A pool cleaner picks up dirt behind its brush and lifts it into a container that the owner removes from above. This part is the way up. Positions: x from the centre plane, y back from the front axle, z above the floor.

- Pick-up width at least 250 mm; keep it behind y 5 and above z 8.
- It enters the filter well from below through an opening 242.8 mm wide, y 15.6 to 48.4, in a floor whose underside is at z 22. Three 3.5 mm screws enter there from below at x -75, 0 and 75, y 54.5.
- The same screws hold a soft TPE lip, 270 mm wide, against the underside of this part. It is 2 mm thick there, from y 48.6 to 59, with 5.4 mm holes round the screws, and hangs down behind the mouth to z 3.
- In the well: front wall at y 12.8; container at y 48.6 (z 42) to 47.1 (z 186).
- The container's spout, 197.8 x 30.3 mm inside, slips over the top from z 186.
- A rubber seal and flap, 2.4 mm together, lie on top at z 192. They have five holes, 3.4 mm in the seal and 3 mm in the flap, at y 23.4, x 0, ±40 and ±80.
- 16 m³/h with leaves and sand.
- 60,000 a year.

Sand must not settle on the way up, so the passage narrows steadily and the water speeds up. At 4.4 l/s it runs at about 0.7 m/s at the foot of the neck, 1.0 near the top and 1.4 through the throat of 188 x 16.9 mm.

The mouth is 270 mm wide and 34 mm deep, 12 mm above the floor. Above its flange the neck tapers from 242 to 196 mm in width and from 32 to 28.4 mm in depth, which lets it pass up through the opening and leaves room for the spout. The same taper releases the long core of the mould.

It is one ABS moulding with 2.2 mm walls. The flange closes the opening from below and takes the screws, whose heads seat on three short collars. These stand 1.7 mm high in the lip's holes, so the heads squeeze the lip by only 0.3 mm.

Five pegs on the top have necks as long as seal and flap are thick. Their heads are 4.6 mm wide, so the rubber buttons over them without screws.

The model, in CadQuery:

```python
"""Duct."""

import math
import cadquery as cq

DRAFT = 1
CLEAR = {2.9: 3.2, 3.5: 3.9, 4.2: 4.6}
DUCT_SCREWS = [(x, 54.5) for x in (-75, 0, 75)]
THIN = 2.2
DUCT = [(22, 121), (50, 114), (90, 107), (130, 102), (192, 98)]  # z, half width
DUCT_Y, INTAKE, FLAP_T, FLAP_PEGS = (16, 48), 270, 1.2, [(x, 23.4) for x in (-80, -40, 0, 40, 80)]
MOUTH, SPACER = DUCT[-1][1], (5.6, 1.7)  # half width at the canister; the collars on which the duct's screws seat
SEAL_T = 1.2


def tan(degrees):
    return math.tan(math.radians(degrees))


def steps(a, b, count):
    return [a + (b - a) * k / (count - 1) for k in range(count)]


def smooth(rows, t):
    """The value at t, on a smooth curve through the given rows."""
    k = min(max(sum(r[0] <= t for r in rows) - 1, 0), len(rows) - 2)
    a, b = rows[k], rows[k + 1]
    h, s = b[0] - a[0], (t - a[0]) / (b[0] - a[0])

    def slope(i):
        p, q, r = rows[max(i - 1, 0)], rows[i], rows[min(i + 1, len(rows) - 1)]
        if p is q or q is r:
            return (r[1] - p[1]) / (r[0] - p[0])
        return ((q[1] - p[1]) / (q[0] - p[0]) * (r[0] - q[0]) + (r[1] - q[1]) / (r[0] - q[0]) * (q[0] - p[0])) / (r[0] - p[0])

    return (1 + 2 * s) * (1 - s) ** 2 * a[1] + s * (1 - s) ** 2 * h * slope(k) + s * s * (3 - 2 * s) * b[1] + s * s * (s - 1) * h * slope(k + 1)


def box(x0, x1, y0, y1, r):
    """A rectangle with round corners."""
    return cq.Sketch().push([((x0 + x1) / 2, (y0 + y1) / 2)]).rect(x1 - x0, y1 - y0).reset().vertices().fillet(r)


def at_height(z):
    return cq.Workplane("XY", origin=(0, 0, z))


def symmetric(half):
    """A closed outline from its left half."""
    return [*half, *[(-x, z) for x, z in half[::-1]]]


def duct_body(depth=0):
    low, high = DUCT[0][0], DUCT[-1][0]
    r = 5.5 - depth
    rings = []
    for z in steps(low - 3 * bool(depth) - 1, high - depth, 9):
        x = smooth(DUCT, max(z, low)) + max(low - z, 0) * 0.05 - 1.15 * depth
        lean = (z - low) * tan(0.6) + depth
        y0, y1 = DUCT_Y[0] + lean, DUCT_Y[1] - lean
        ring = (
            at_height(z)
            .moveTo(-x, y0 + r)
            .radiusArc((-x + r, y0), -r)
            .lineTo(x - r, y0)
            .radiusArc((x, y0 + r), -r)
            .lineTo(x, y1 - r)
            .radiusArc((x - r, y1), -r)
            .lineTo(-x + r, y1)
            .radiusArc((-x, y1 - r), -r)
            .close()
        )
        rings.append(ring.val())
    return cq.Workplane(obj=cq.Solid.makeLoft(rings))


THROAT = box(4 - MOUTH, MOUTH - 4, 26.5, DUCT_Y[1] - 4.6, 3)

low, high, half = DUCT[0][0], DUCT[-1][0], INTAKE / 2

flange = at_height(low).placeSketch(box(-half - 4, half + 4, 8, 59, 4)).extrude(-2.5)
rim = at_height(low - 1).placeSketch(box(-half - THIN, half + THIN, 9.8, DUCT_Y[1] + 0.4, 4)).extrude(-9, taper=DRAFT)
spacers = at_height(low - 2.5).pushPoints(DUCT_SCREWS).circle(SPACER[0] / 2).extrude(-SPACER[1], taper=DRAFT)
duct = duct_body().union(flange).union(rim).union(spacers)

intake = at_height(low - 10).placeSketch(box(-half, half, 12, DUCT_Y[1] - 1.8, 2)).extrude(7.5, taper=DRAFT)
throat = at_height(high - 4).placeSketch(THROAT).extrude(5)
screws = at_height(low - 5).pushPoints(DUCT_SCREWS).circle(CLEAR[3.5] / 2).extrude(6)
duct = duct.cut(duct_body(THIN)).cut(intake).cut(throat).cut(screws)

neck = SEAL_T + FLAP_T
outline = symmetric([(1.5, -1), (1.5, neck), (2.3, neck), (2.3, neck + 1), (1, neck + 2.6)])  # seal and flap button over their heads
peg = cq.Workplane("XZ").polyline(outline).close().extrude(1, both=True)
for x, y in FLAP_PEGS:
    duct = duct.union(peg.translate((x, y, high)))

result = duct
```
